The deck is the fixed roof panel of a pool robot, between its brow and its lid. Positions are aft and right of the pump's axis; heights are above the housing's top plate.

- Outline: front edge at -42 mm, sides at ±121 mm. The rear edge runs from +33 mm at the sides to +49 mm in the middle.
- The roof's crown rises from about 54 mm in front to 64 mm behind.
- Four towers take 2.9 mm screws from below: (-32, ±70) at 38 mm and (24, ±76) at 43 mm.
- Outlet grille: 66 mm across, on the axis. It hooks under an edge at 50.5 mm.
- Charging socket at (-6, 92), seated at 53.5 mm: M12 thread with flats 10.4 mm apart. Its 34 mm cap is screwed on by hand and tied by a cord.
- Push button, 26 mm across, at (10, -95); its wider flange, 28.6 mm across, stays below.
- The lid's arms stop against the underside.
- Sun, chlorine. 50,000 a year.

Sun and a visible surface call for ASA, injection moulded, with a 3 mm wall that follows the roof. The screws come from below, so four bosses hang from the underside down to the towers, cored 2.3 mm for the screws.

The openings do more than let things through. Round the grille a collar reaches down to 50.5 mm and gives the hooks their edge; its hole is 66.4 mm. The socket sits in a 35.6 mm recess, a little wider than the cap. Its hole has flats 10.6 mm apart, so that turning the cap can't turn the socket. A 2 mm hole beside it holds the cord. The button's hole is about 26.8 mm, smaller than the flange, which traps the button.

A fine groove rings the grille, and a shallow round sink lies beside the port. The edges lean 0.55 degrees for the mould, and the parting follows the inner edge, out of sight. A small land on one side edge takes the gate.

The model, in CadQuery:

```python
"""Deck. x runs aft, y right and z up from the robot's origin: the pump's axis is at x = -76, y = 0, and the housing's top plate at z = 174."""

import math
import cadquery as cq

SIDES = (-1, 1)  # left, right
seam = 0.4
wall = 3
roof_rows = [(-175, 209.5, 62, 207.5, 0.6, 72, 206, 0.2), (-130, 225, 93, 222.5, 0.6, 103, 221, 0.4), (-85, 233.5, 101, 230.5, 0.6, 113, 228.8, 0.6),
             (-40, 237.5, 101, 235, 2.5, 114, 231.5, 0.6), (5, 238, 97, 234.5, 5, 114, 228.5, 0.6), (50, 233, 92, 229.5, 7, 114, 221, 0.6),
             (95, 221, 86, 219, 8.5, 112, 209, 0.6), (140, 202, 76, 201, 8.5, 105, 191, 0.6), (185, 176, 62, 175.5, 8, 94, 165, 0.6)]
plate_z = 174
brow_x, lid_x, roof_y = -118, -43, 121
bulge_y = 50
bulge_x = -27
deck_gate = (-70, roof_y + 0.2, 223.7)
brow_line = [(-109, plate_z), (brow_x, 212)]
pump_x = -76
grille_d = 66
grille_ring = 76
duct_top = 222
port_at, port_seat, cap_turn, blank_at = (-82, 92), 227.5, 150, (-98, 57)
port_flats = 10.4  # across the charging socket's M12 thread: they keep it from turning with the cap
tether_r = 22.5
button_at = (-66, -95)
button_d = 26
deck_towers = [(x, s * y, z) for s in SIDES for x, y, z in ((-108, 70, 212), (-52, 76, 217))]
pilot = {2.9: 2.3, 3.5: 2.8, 4.2: 3.35}  # mouths of the holes for thread-forming screws
pin_draft = 0.55  # on cores, seats and ribs


def slope(degrees):
    return math.tan(math.radians(degrees))


def polar(r, degrees):
    return r * math.cos(math.radians(degrees)), r * math.sin(math.radians(degrees))


def posts(points, d, length, draft=0.0):
    """Round bosses or holes, d across at each point, that narrow by the draft as they run up."""
    if draft:
        post = cq.Solid.makeCone(d / 2, d / 2 - length * slope(draft), length)
    else:
        post = cq.Solid.makeCylinder(d / 2, length)
    return cq.Workplane("XY").pushPoints(points).eachpoint(lambda loc: post.moved(loc), True)


def roof_section(k, t):
    x, crown, panel_y, panel_z, step, ledge_y, ledge_z, fall = roof_rows[k]
    before, after = roof_rows[max(k - 1, 0)], roof_rows[min(k + 1, len(roof_rows) - 1)]
    drop, edge = t * math.hypot(1, (after[1] - before[1]) / (after[0] - before[0])), 160
    half = [(panel_y - 0.5 * t, panel_z - drop), (panel_y + 4 - 0.5 * t, panel_z - step - drop), (ledge_y - 0.3 * t, ledge_z - drop),
            (edge, ledge_z - drop - fall * (edge - ledge_y + 0.3 * t)), (edge, 40)]
    section = (
        cq.Workplane("YZ", origin=(x, 0, 0))
        .moveTo(*half[0])
        .threePointArc((0, crown - drop), (-half[0][0], half[0][1]))
    )
    for y, z in [(-y, z) for y, z in half[1:]] + half[:0:-1]:
        section = section.lineTo(y, z)
    # clean() joins the panel's edge and the step where they lie in one line
    return cq.Face.makeFromWires(section.close().val()).clean().outerWire()


def roof(t):
    sections = [roof_section(k, t) for k in range(len(roof_rows))]
    return cq.Workplane(obj=cq.Solid.makeLoft(sections)).mirror("XZ")


def tether(r, z):
    """A point on the way of the port cap's cord."""
    x, y = polar(r, cap_turn)
    return port_at[0] + x, port_at[1] + y, port_seat + z


side, front = roof_y + 0.2, brow_x + seam / 2
deck_zone = (
    cq.Workplane("XY", origin=(0, 0, brow_line[1][1] - 6))
    .moveTo(lid_x, -bulge_y)
    .threePointArc((bulge_x, 0), (lid_x, bulge_y))
    .lineTo(lid_x, side)
    .lineTo(front, side)
    .lineTo(front, -side)
    .lineTo(lid_x, -side)
    .close()
    .extrude(100, taper=pin_draft)
)

collar_z = duct_top + 2.5
core = roof(wall / 2)
grille_collar = core.intersect(posts([(pump_x, 0, collar_z)], grille_d + 4.6, 15, -1))
port_collar = core.intersect(posts([(*port_at, port_seat - wall)], 40, 12, -1))

# the seam round the grille, and the blanking disc beside the port
blank = (
    posts([(pump_x, 0, duct_top)], grille_ring + 1, 20, -1)
    .cut(posts([(pump_x, 0, duct_top)], grille_ring - 1, 20, 1))
    .union(posts([(*blank_at, duct_top)], 26, 20, -2))
    .cut(roof(0.5))
)

# with two flats for the socket's
port_hole = posts([(*port_at, port_seat - 4)], 12.3, 5).intersect(
    cq.Workplane("XY", origin=(*port_at, port_seat - 4)).box(14, port_flats + 0.2, 5, centered=(True, True, False))
)

# land for the mould's gate
gate_land = cq.Workplane("XY", origin=(deck_gate[0], roof_y - 0.5, deck_gate[2])).box(
    6, deck_gate[1] - (roof_y - 0.5), 2, centered=(True, False, True)
)

# screw bosses that hang from the roof down to the given points
hanging_bosses = core.intersect(posts(deck_towers, 5.8, 30, -0.8))

deck = (
    deck_zone.intersect(roof(0))
    .cut(roof(wall))
    .union(grille_collar)
    .union(port_collar)
    .union(gate_land)
    .cut(blank)
    .union(hanging_bosses)
    .cut(posts(deck_towers, pilot[2.9], 14, pin_draft))
    .cut(posts([(pump_x, 0, collar_z - 1)], grille_d + 0.4, 20, -0.6))
    .cut(posts([(*port_at, port_seat)], 35.6, 12, -2))
    .cut(port_hole)
    .cut(posts([tether(tether_r, -8)], 2, 12))
    .cut(posts([(*button_at, duct_top)], button_d + 0.6, 20, -0.6))
)

result = deck
```
